Bridge a robot's hull between its two lids, and carry the camera mast. Datum: the mast's line, centre; z from the tops of the two gearboxes.

Gearboxes: 125 to 167 out, from 4 ahead to 64 aft, with M4 threads 129.5 out at 6 and 54 aft. Mast posts: 76 out, feet 30 wide at z 3, each with a 20 mm spigot 2.7 long, an M8 thread from below and a 3 mm pin 7 inboard. Cheeks, 125 to 135 out, end 35 ahead and 67 aft. The hull's notch, from 48.5 ahead to 80.5 aft, lies at z -9.5, under a seal that needs 2.5 mm there and at both ends. Lid gaskets, 5 wide, lie at 36 to 41 ahead and 68 to 73 aft, on seats falling outward at 4.3 degrees from about z -3. The rear lid's 200 mm tab reaches forward to 46 aft. The camera's M20 gland goes in 105 right, 26 aft. A snagged head puts 27 N m on the posts. Hosed; 20 a year.

Posts, gearboxes, lids and seal all meet here at set heights, so I mill it from one 10 mm plate of 6061 and anodise it.

The underside is at z -7, which leaves the seal its 2.5 mm. Over the gearboxes the ends are cut back to 3 mm and rest on their tops, held by countersunk M4 screws. Between the cheeks the plate is 270 wide. Beyond them, tongues 249 wide reach under both lids, milled to their slopes, with a recess for the rear lid's tab.

Each post's spigot sits in a 20 mm recess 3 deep, with 7 mm of plate left under it for the M8 screw. A tight pin hole beside it keeps the post from turning. Half of 27 N m on a foot of 15 mm radius asks about 900 N from that screw, which is little for an M8.

A pocket of 112 x 66 mm underneath leaves 3 mm and saves mass where nothing is fixed. The gland's M20 thread goes through the full thickness.

The part in CadQuery (millimetres):

```python
"""Deck. x across, the robot's right negative; y aft from the front axle; z up from the ground. The brief's datum is at y 299, z 180."""

import cadquery as cq
from math import cos, radians, sin

SIDES = (-1, 1)
CLEAR = {3: 3.4, 4: 4.5, 5: 5.5, 6: 6.6, 8: 9}
SINK = {4: 9}  # ISO 10642 heads
PRESS = 0.02
DOWEL_ROOM = 1
EDGE = 0.4
DRIVE_Y, DRIVE_Z = 329, 154
BOX_L = 68
BOX_TOP = 26
BOX_TOP_HOLES = (4.5, 24)
POCKET_R = 6.5
MILL_R = 3.2  # inside corners of milled outlines
HULL_X = 125
CHEEK_T = 10
SLOPE = 4.3
PROW_Y = -52
PROW_TOP = 153
STERN_Y = 552
STERN_TOP = 163
CHEEK_END = 264
REAR_CHEEK_Y = 366
DECK_Z, DECK_T, DECK_TONGUE, TAB_X, TAB_Y = 183, 10, 11, 100, 345
DECK_POCKET = (112, 66, 7)
MAST_X = 76
MAST_Y = 299
POST_SPIGOT = 3
ROD_D = 20
POST_PIN_D = 3
POST_PIN_R = 7
POST_PIN_IN = 4
DECK_GLAND = (-105, 325)
GLAND_M = 20
CHEEK_X = HULL_X + CHEEK_T
LID_L, REAR_LID_L, TAB_L = (run / cos(radians(SLOPE)) for run in (CHEEK_END - PROW_Y, STERN_Y - REAR_CHEEK_Y, REAR_CHEEK_Y - TAB_Y))
POST_PINS = [(s * (MAST_X - POST_PIN_R), MAST_Y) for s in SIDES]
DECK_SCREWS = [(s * (HULL_X + BOX_TOP_HOLES[0]), DRIVE_Y + t * BOX_TOP_HOLES[1]) for s in SIDES for t in SIDES]

DECK_FRONT, DECK_REAR, TONGUE_X = CHEEK_END + 2.5, REAR_CHEEK_Y - 2.5, HULL_X - 0.5
DECK_HALF = [(TONGUE_X, CHEEK_END - DECK_TONGUE), (TONGUE_X, DECK_FRONT), (CHEEK_X, DECK_FRONT), (CHEEK_X, DECK_REAR), (TONGUE_X, DECK_REAR), (TONGUE_X, REAR_CHEEK_Y + DECK_TONGUE)]
DECK_POCKET_Y, DECK_REBATE_Y = 305, DRIVE_Y - BOX_L / 2 - 4
UNDER = DECK_Z - DECK_T


def deck_blank():
    inside_corners = cq.selectors.BoxSelector(
        (-TONGUE_X - 1, DECK_FRONT - 1, UNDER), (TONGUE_X + 1, DECK_REAR + 1, DECK_Z)
    )
    return (
        cq.Workplane("XY", origin=(0, 0, UNDER))
        .polyline([*DECK_HALF, *((-x, y) for x, y in DECK_HALF[::-1])])
        .close()
        .extrude(DECK_T)
        .edges(inside_corners)
        .fillet(MILL_R)
        .edges("|Z and (<X or >X)")
        .fillet(1)
        .edges("|Z and (<Y or >Y)")
        .fillet(2)
    )


def deck_rebate():
    """Room for the gearbox under the deck's end."""
    return (
        cq.Workplane("XY", origin=(TONGUE_X, DECK_REBATE_Y, UNDER))
        .box(CHEEK_X + 10 - TONGUE_X, DECK_REAR + 10 - DECK_REBATE_Y, DRIVE_Z + BOX_TOP - UNDER, centered=False)
        .edges("|Z and <X and <Y")
        .fillet(MILL_R)
    )


def deck_ledges():
    """The two sloping seats for the gaskets, each in the frame of its lid."""
    front, rear = LID_L + 0.5, REAR_LID_L + 0.5
    wide, tab = CHEEK_X + 10, TAB_X + 1
    tab_end = rear + TAB_L + 0.5
    front_ledge = cq.Sketch().polygon(
        [(-wide, front - 25), (wide, front - 25), (wide, front), (-wide, front), (-wide, front - 25)]
    )
    rear_ledge = (
        cq.Sketch()
        .polygon([
            (-wide, rear - 25), (wide, rear - 25), (wide, rear), (tab, rear), (tab, tab_end),
            (-tab, tab_end), (-tab, rear), (-wide, rear), (-wide, rear - 25),
        ])
        .vertices(">Y")
        .fillet(6.5)
        .reset()
        .vertices(cq.selectors.BoxSelector((-tab - 1, rear - 1, -1), (tab + 1, rear + 1, 1)))
        .fillet(1)
        .reset()
    )
    return [front_ledge, rear_ledge]


RISE, RUN = sin(radians(SLOPE)), cos(radians(SLOPE))
LID_SEAT = cq.Plane(origin=(0, PROW_Y, PROW_TOP), xDir=(1, 0, 0), normal=(0, -RISE, RUN))
REAR_LID_SEAT = cq.Plane(origin=(0, STERN_Y, STERN_TOP), xDir=(-1, 0, 0), normal=(0, RISE, RUN))

rebate = deck_rebate()
pocket = (
    cq.Workplane("XY", origin=(0, DECK_POCKET_Y, UNDER))
    .box(*DECK_POCKET, centered=(True, True, False))
    .edges("|Z")
    .fillet(POCKET_R)
)
deck = deck_blank().cut(rebate).cut(rebate.mirror("YZ")).cut(pocket)
for seat, ledge in zip((LID_SEAT, REAR_LID_SEAT), deck_ledges()):
    deck = deck.cut(cq.Workplane(seat).placeSketch(ledge).extrude(DECK_T))

deck = (
    deck.faces(">Z")
    .workplane(origin=(0, 0, 0))
    .pushPoints([(s * MAST_X, MAST_Y) for s in SIDES])
    .cboreHole(CLEAR[8], ROD_D, POST_SPIGOT)
    .faces(">Z")
    .edges(cq.selectors.RadiusNthSelector(-1))
    .chamfer(EDGE)
)
deck = (
    deck.faces(">Z")
    .workplane(origin=(0, 0, 0))
    .pushPoints(DECK_SCREWS)
    .cskHole(CLEAR[4], SINK[4], 90)
)
deck = (
    deck.faces(">Z")
    .workplane(offset=-POST_SPIGOT, origin=(0, 0, 0))
    .pushPoints(POST_PINS)
    .hole(POST_PIN_D - PRESS, POST_PIN_IN + DOWEL_ROOM)
)
deck = (
    deck.faces(">Z")
    .workplane(origin=(0, 0, 0))
    .pushPoints([DECK_GLAND])
    .hole(GLAND_M)  # M20 x 1.5 for the gland, which is screwed in from below
)

result = deck
```
